When a test stand is moved, its supply cables are coiled up and need a place to hang. That place is the roof of the control cabinet.

Requirements:
- The roof is 1.5 mm sheet with two 9 mm holes, 100 mm apart, 30 mm in front of the rear edge.
- M8 nuts, 6.8 mm high, are to hold it above and below the sheet. Inside, nothing may hang lower than 15 mm.
- The coil is up to 90 mm wide and should lie on a straight part, clear of the roof by at least 80 mm.
- It weighs up to 5 kg and may pull sideways.
- On one side the roof's edge is 50 mm from the nearer hole.
- No sharp edge may touch a cable's sheath, and bare hands use it daily, so it should not rust or shed paint.
- Two a year.

Round rod touches a cable's sheath without any edge, so the hook is one piece of 8 mm rod, bent to a closed bow. Stainless 304 needs no paint. Four bends with one radius of 16 mm suit a hand bender.

The legs stand 100 mm apart and rise straight for the first stretch, because both nuts need a straight thread: M8 over 24 mm, half of it below the roof's face. Inside, 12 mm stands under that face, enough for sheet and nut.

Above that the legs lean out by 15 degrees, so the bow widens to 144 mm overall. Between the bends the top bar is straight for 104 mm, enough for the coil. It lies 101 mm clear of the roof. The bow reaches 22 mm beyond each hole, within the 50 mm.

A sideways pull of 50 N at 105 mm gives each leg 2.6 N m, or about 100 MPa at the thread's root.

The model, in build123d:

```python
"""Cable hook."""

import math
from build123d import *

HOOK_D = 8
HOOK_FOOT = 100
HOOK_H = 105
HOOK_LEAN = 15
HOOK_R = 16
HOOK_KNEE = 20
HOOK_BELOW = 12
HOOK_TOP = HOOK_FOOT / 2 + (HOOK_H - HOOK_KNEE) * math.tan(math.radians(HOOK_LEAN))
HOOK_HALF = [(HOOK_FOOT / 2, -HOOK_BELOW), (HOOK_FOOT / 2, HOOK_KNEE), (HOOK_TOP, HOOK_H)]

with BuildPart() as hook:
    with BuildLine() as path:
        FilletPolyline(*[(-x, y) for x, y in HOOK_HALF], *reversed(HOOK_HALF), radius=HOOK_R)
    with BuildSketch(Plane((-HOOK_FOOT / 2, -HOOK_BELOW, 0), z_dir=(0, 1, 0))):
        Circle(HOOK_D / 2)
    sweep(path=path.wire())

result = hook.part
```
